The elbow housing of a bartending robot is open at the back, where a motor is put in, and 300 caps a year are wanted to close it against splashes. The opening's flat rim lies 47 mm behind the elbow axis and is about 122 mm high and 88 mm wide with rounded corners; the 40 mm square motor, centred 18 mm below that axis, ends 63 mm behind it, its last 20 mm being 38 mm round. As the elbow turns, the cap swings inside a fork with cheeks 100 mm apart and a floor 100 mm from the axis, and it is in full view.

The motor sticks out 16 mm past the rim, so the cap has to be a bowl. It ends 70.5 mm behind the axis. Its inside is then at 68 mm on the middle plane, 5 mm behind the motor. The tightest spots are at the sides of the motor's round end, 19 mm off that plane: there the inside has come in to 64 mm, which leaves 1 mm. That is enough, as motor and cap are both fixed to the housing, but a longer motor would not fit.

Toward the sides and corners it rounds off, carrying on the housing's own surface. Its farthest point swings at 82 mm, well inside the fork's 100 mm floor.

I mould it in white PC-ABS. The wall is 2.5 mm on the middle plane and thickens gradually to 3.5 mm where it slants round the sides. Four bosses take brass inserts for ball studs, two high and two low, outside the motor's outline. Set screws in the housing lock the studs, so the visible skin has no holes.

A 1 mm gap at the rim holds squeezed foam tape against splashes.

The part in CadQuery (millimetres):

```python
"""Elbow cover."""

import math
import cadquery as cq

DRAFT = math.tan(math.radians(1.3))
COVER_WALL = 2.5
FIT = 0.02  # interference of a press fit, and play of a slip fit
PEG_COLLAR = 2
PEG_BOSS = 8
INSERT_D = 4
GASKET_T = 1
ELBOW_MIDDLE = [(-55, 57, 13), (-30, -24, 38), (-5, -8, 60), (38, -28, 32), (38, 32, 32)]
ELBOW_SIDE = [(-58, 42, 10), (-46, -8, 22), (-8, 0, 42), (23, -14, 22), (23, 26, 22)]
ELBOW_ROUND = [(0, 0), (10, 0.03), (20, 0.12), (29, 0.28), (36, 0.48), (41, 0.7), (44, 0.88), (45.5, 1)]
ELBOW_SPLIT = 47
ELBOW_PEGS = [(-23, 48), (23, 48), (-27, -38), (27, -38)]


def cone(d0, d1, start, length):
    return cq.Solid.makeCone(d0 / 2, d1 / 2, length, start, cq.Vector(1, 0, 0))


def behind(x):
    return cq.Workplane("XY", origin=(x, 0, 0)).box(100 - x, 120, 200, centered=(False, True, True))


def outline(circles, y=0, inset=0):
    """Arcs and their tangents round the circles (x, z, radius), at y."""
    rounds = [(x, z, r - inset) for x, z, r in circles]
    pairs = list(zip(rounds, rounds[1:] + rounds[:1]))
    normals = [
        math.atan2(z1 - z0, x1 - x0) - math.acos((r0 - r1) / math.hypot(x1 - x0, z1 - z0))
        for (x0, z0, r0), (x1, z1, r1) in pairs
    ]
    edges = []
    for ((x, z, r), (x1, z1, r1)), a, b in zip(pairs, normals[-1:] + normals, normals):
        sweep = (b - a) % math.tau
        arc = [cq.Vector(x + r * math.cos(t), y, z + r * math.sin(t)) for t in (a, a + sweep / 2, b)]
        end = cq.Vector(x1 + r1 * math.cos(b), y, z1 + r1 * math.sin(b))
        edges += [cq.Edge.makeThreePointArc(*arc), cq.Edge.makeLine(arc[2], end)]
    return cq.Wire.assembleEdges(edges)


def blend(a, b, share):
    return [tuple(u + (v - u) * share for u, v in zip(p, q)) for p, q in zip(a, b)]


def elbow_skin(wall=0):
    """A link's skin, which changes from its middle outline to its side outline. With a wall: the room inside it."""
    top = ELBOW_ROUND[-1][0]
    seam = top / 2
    outlines = [
        outline(
            blend(ELBOW_MIDDLE, ELBOW_SIDE, share),
            y - wall * min(2 * y / top, 1),
            wall - (seam - y) * DRAFT,
        )
        for y, share in ELBOW_ROUND
    ]
    half = cq.Workplane(obj=cq.Solid.makeLoft(outlines))
    return half.union(half.mirror("XZ"))


rim = ELBOW_SPLIT + GASKET_T
skin = elbow_skin().intersect(behind(rim))
middle = elbow_skin(COVER_WALL / 2).intersect(behind(rim))
room = elbow_skin(COVER_WALL).intersect(behind(rim - 1))

result = skin.cut(room)

# Bosses for the pegs' brass inserts. They end in the middle of the wall, and their holes run up to it.
for y, z in ELBOW_PEGS:
    face = cq.Vector(ELBOW_SPLIT + PEG_COLLAR, y, z)
    boss = (
        cq.Workplane(obj=cone(PEG_BOSS, PEG_BOSS + 1, face, 30))
        .intersect(middle)
        .cut(cq.Workplane(obj=cone(INSERT_D + 2 * FIT, INSERT_D - 0.6, face, 30)))
    )
    result = result.union(boss)
```
